Behind a 400 V neutral pole, one plate closes the housing and carries the parts fixed inside. Datum: middle of its back face; cables run along y.
- Housing opening: 23.8 x 77.2, 2 deep, with 8.3 notches through the 27-wide housing's sides at y ±30. Fixing points, for 2.9 thread-forming screws: x ±10, y ±30.
- Terminal cages at y ±30: 14 wide, 12 long, from z 2.5.
- Contacts 10 wide, back face at z 6, 3 mm hole at y ±17; 9 N each at y ±9.5.
- Arc chutes 18.4 wide, y ±10 to ±22.7. Their steel plates reach z 15.9 and could slide out toward y 0.
- Cable mouths 12 wide, to z 24.5, outer face y ±40.5. Each passes a ferruled 25 mm² cable on z 13.8, an 8 x 2 bar behind it and arc gas, but no finger. A 1.7 wire leaves at z 20.3, at x -2.9 in the mouth at y 40.5 and at x 2.9 in the one at y -40.5.
- The carrier's side slot, 8.7 wide at x -13.5 to -10.5, is free behind z 6.2.
- 40,000 a year.

The plate touches live copper and stands beside arcs, so it is flame-retardant, glass-filled polyamide. Moulding puts every seat on one piece, and the pole can be loaded on the open plate before it goes into the housing.

The floor is 2 thick. Hollow beds lift the contacts to z 6, and ribs between the beds stiffen the middle against the contacts' 18 N. A 3.04 peg grips each contact's hole.

Low cradles seat the cages. Posts up to z 16.5 stand beside the arc plates, toward y 0, and keep them in their chutes.

A guard fills each cable mouth up to z 21.5 and leaves a 3 slit for gas. Its 8 mm port runs into an 8.6 x 2.6 slot for the bar. A 1.6 notch in its top grips the wire.

The screw holes end at x 11.5, only 0.25 inside the plate's edge. Ears 26.8 wide leave 1.9 there instead. A dam up to z 6 fills the free part of the carrier's slot.

The model, in build123d:

```python
"""Neutral back plate."""

from build123d import *

DRAFT = 0.5
WALL = 2
BLEND, ROOT = 0.8, 0.5  # radii of a moulding's inside corners, and at the foot of its ribs and bosses
CLEAR = 3.4
TIGHT = 0.04
RIB_T = 1.6
TIE_T = 0.6 * WALL
POLE_PITCH = 23
NEUTRAL_W = 27
BLOCK_H = 81
BARRIER_T = 1.8
TERMINAL_Y = 30
MOUTH_W = 12
GUARD_T, GUARD_TOP = 2.4, 21.5  # a guard shuts each mouth but for the gas slit above it, and grips the sensing wire
LAP_W, LAP_T, LAP_TOP, LAP_PLAY = 17, 1.7, 12, 0.2  # a guard laps behind both sides of its mouth, and covers the gaps there up to z 12
PORT_D, PORT_Z, PORT_LEAD = 8, 13.8, 0.3
BAR_SLOT_W, BAR_SLOT_H, BAR_SLOT_Z, PORT_NECK_W = 8.6, 2.6, 9.1, 5.6  # behind the port, for an 8 x 2 bar or a second conductor that links the load sides
CHAMBER_W, NEUTRAL_CHAMBER_W, CHAMBER_H, CHAMBER_R = 19.2, 21, 77, 3
BACK_RIM, BACK_R = 1.6, 4  # wall beside the back plate, and its corners
NEUTRAL_SCREW_X = 10
NEUTRAL_EAR_H = 8
SLOT_W = 8.7  # guide of the carrier
FIN_X = 8.45
FIN_T = 1.5
FIN_TOP = 13.8
FIN_PLAY = 0.4
DAM_TOP = 6
CRADLE_Y, CRADLE_W, CRADLE_H, SILL_L, SILL_CORE = 4.6, 17.8, 4, 4.3, (8.3, 1.5)  # seats of a cage, from its middle, and the sill of its cable mouth
CAGE_W = 14
CAGE_L = 12
CAGE_Z = 2.5
CAGE_PLAY = 0.2
CAGE_FLOOR = 3.5
TAP_X = 5
TAP_Z = 20.3
COPPER_T = 2
CONTACT_Z = CAGE_Z + CAGE_FLOOR
CONTACT_W, CONTACT_START, CONTACT_PEG_Y = 10, 6, 17
CHUTE_W = 18.4
CHUTE_START = 10
CHUTE_END = 22.7
ARC_POST_W, ARC_POST_TOP, CHUTE_STOP_TOP = 3, 16.5, 5  # on the back plate, before and behind a chute
SPRING_WELL_TOP = 10  # only for plates of several poles
OPENING_SPRING = (4.2, 0.4, 14, 19.2, 14)  # a spring's sizes, only for plates of several poles
SNAP_X = POLE_PITCH / 2  # place of that spring
PIN_D = 3
WIRE_D = 1.7
WIRE_GRIP = 0.1  # a slot is so much narrower than the lead that is pressed into it
GRIP_SLOT_W = WIRE_D - WIRE_GRIP
TAG_L = 9
TAG_W = 2.2
TAG_EYE_X = TAP_X - TAG_L + TAG_W / 2
CUT = Mode.SUBTRACT
SIDES = (-1, 1)
MIDDLE = [(0, 0)]


def stand(outline, places, start, end, mode, draft, edge=0, blend=0, root=0):
    """An outline of the XY plane, extruded at each place from start to end, forward or backward.

    Edge rounds its far edges, blend its sides' edges with them, and root flares its foot.
    """
    with BuildPart(mode=Mode.PRIVATE) as feature:
        extrude(outline, amount=abs(end - start), taper=draft)
        if edge:
            fillet(feature.edges().group_by(Axis.Z)[-1], edge)
        if blend:
            fillet(feature.edges() - feature.edges().group_by(Axis.Z)[0], blend)
        if root:
            size = outline.bounding_box().size
            Box(size.X + 4 * root, size.Y + 4 * root, root, align=(Align.CENTER, Align.CENTER, Align.MAX))
            fillet(feature.faces().filter_by(Plane.XY).sort_by(Axis.Z)[1].inner_wires().edges(), root)
            split(bisect_by=Plane.XY)
    add([Location((x, y, start), (0 if end > start else 180, 0, 0)) * feature.part for x, y in places], mode=mode)


def pad(places, width, height, start, end, mode=Mode.ADD, draft=DRAFT, corner=0, **radii):
    """A rectangle at each place, extruded along Z."""
    with BuildSketch() as outline:
        if corner:
            RectangleRounded(width, height, corner)
        else:
            Rectangle(width, height)
    stand(outline.sketch, places, start, end, mode, draft, **radii)


def pocket(places, width, height, start, end, radius=BLEND, draft=DRAFT):
    """A moulded hollow, with round corners."""
    pad(places, width, height, start, end, CUT, draft, blend=radius)


def boss(places, diameter, start, end, mode=Mode.ADD, draft=DRAFT, **radii):
    """A circle at each place, extruded along Z."""
    with BuildSketch() as outline:
        Circle(diameter / 2)
    stand(outline.sketch, places, start, end, mode, draft, **radii)


def bore(places, diameter, start, end):
    boss(places, diameter, start, end, CUT, 0)


def window(places, width, height, start, end, corner=0):
    pad(places, width, height, start, end, CUT, 0, corner)


def cross_window(places, width, height, start, end, corner):
    """A rounded rectangle at each (x, z), cut along Y."""
    with BuildSketch(Plane.XZ.offset(-start)) as outline:
        with Locations(*places):
            RectangleRounded(width, height, corner)
    extrude(outline.sketch, amount=start - end, mode=CUT)


def both_ends(xs, y):
    return [(x, up * y) for x in xs for up in (1, -1)]


width = NEUTRAL_W
poles = [0]
screw_x = NEUTRAL_SCREW_X
dam = (FIN_PLAY - NEUTRAL_W / 2, -NEUTRAL_CHAMBER_W / 2)
ears = True

bed_l = TERMINAL_Y - CAGE_L / 2 - CAGE_PLAY - CONTACT_START
beds, sills = both_ends(poles, CONTACT_START + bed_l / 2), both_ends(poles, (BLOCK_H - SILL_L) / 2)
stops, posts = [[x + way * (CHUTE_W - stop_w) / 2 for x in poles for way in SIDES] for stop_w in (WALL, ARC_POST_W)]
guards, fins = both_ends(poles, (BLOCK_H - GUARD_T) / 2), [(x + FIN_X, 0) for x in poles[:-1]] + [(x - FIN_X, 0) for x in poles[1:]]
with BuildPart() as plate:
    pad(MIDDLE, width - 2 * BACK_RIM - 0.3, CHAMBER_H - 0.1, 0, WALL, draft=0, corner=BACK_R)
    if ears:
        pad(both_ends([0], TERMINAL_Y), width - 0.2, NEUTRAL_EAR_H, 0, WALL, draft=0)
    pad(beds, CONTACT_W, bed_l, WALL, CONTACT_Z, root=ROOT)
    pocket(beds, CONTACT_W - 2 * WALL, bed_l - 2 * WALL, 0, CONTACT_Z - WALL)
    pad([(x + way * (CONTACT_W - WALL - 0.4) / 2, 0) for x in poles for way in SIDES], RIB_T, 2 * CONTACT_START + 1, WALL, CONTACT_Z - 0.2, root=ROOT)  # ribs under the contact load
    boss(both_ends(poles, CONTACT_PEG_Y), PIN_D + TIGHT, CONTACT_Z, CONTACT_Z + COPPER_T, draft=0)  # locates a contact, which its chute holds down
    pad(sills, MOUTH_W - 0.3, SILL_L, 0, CONTACT_Z)
    pad(guards, MOUTH_W - 0.3, GUARD_T, 0, GUARD_TOP)
    with BuildSketch() as laps:
        RectangleRounded(CHAMBER_W - 2 * LAP_PLAY, CHAMBER_H - 2 * LAP_PLAY, CHAMBER_R - LAP_PLAY)
        Rectangle(LAP_W, CHAMBER_H, mode=Mode.INTERSECT)
        Rectangle(CHAMBER_W, CHAMBER_H - 2 * (LAP_PLAY + LAP_T), mode=CUT)
    stand(laps.sketch, [(x, 0) for x in poles], WALL, LAP_TOP, Mode.ADD, DRAFT)
    pad([place for x in poles for place in ((x + TAG_EYE_X, BLOCK_H / 2), (x - TAG_EYE_X, -BLOCK_H / 2))], GRIP_SLOT_W, 3 * GUARD_T, GUARD_TOP, TAP_Z - WIRE_D / 2, CUT, edge=ROOT)
    with Locations(*[Plane((x, y, PORT_Z), z_dir=(0, y, 0)) for x, y in both_ends(poles, BLOCK_H / 2)]):
        CounterSinkHole(PORT_D / 2, PORT_D / 2 + PORT_LEAD, SILL_L, 90)
    for up in SIDES:
        for z, slot_w in ((BAR_SLOT_Z, BAR_SLOT_W), (BAR_SLOT_Z + BAR_SLOT_H / 2, PORT_NECK_W)):
            cross_window([(x, z) for x in poles], slot_w, BAR_SLOT_H, up * BLOCK_H / 2, up * (BLOCK_H / 2 - SILL_L), ROOT)
    pad(sills, *SILL_CORE, 0, CONTACT_Z - WALL, CUT, corner=ROOT)
    for y in (TERMINAL_Y - CRADLE_Y, TERMINAL_Y + CRADLE_Y):
        pad(both_ends(poles, y), CRADLE_W, BARRIER_T, WALL, CAGE_Z + CRADLE_H)
        window(both_ends(poles, y), CAGE_W + 4 * CAGE_PLAY, WALL, CAGE_Z, CAGE_Z + CRADLE_H)
    pad(both_ends(stops, CHUTE_END + 0.1 + WALL / 2), WALL, WALL, WALL, CHUTE_STOP_TOP, draft=0)  # stops of the chute
    pad(both_ends(posts, CHUTE_START - 0.1 - WALL / 2), ARC_POST_W, WALL, WALL, ARC_POST_TOP)  # keep the arc plates in their slots
    pad([(sum(dam) / 2, 0)], dam[1] - dam[0], SLOT_W - 0.3, 0, DAM_TOP)
    if fins:  # never here: fins stand between poles, and this plate has one pole
        pad(fins, FIN_T, 2 * CHUTE_START - WALL, WALL, FIN_TOP)
        pad(both_ends([SNAP_X], (OPENING_SPRING[0] + FIN_PLAY + TIE_T) / 2), POLE_PITCH - 2 * FIN_X, TIE_T, WALL, SPRING_WELL_TOP)  # well of the opening spring
    bore(both_ends((-screw_x, screw_x), TERMINAL_Y), CLEAR - 0.4, 0, WALL)

result = plate.part
```
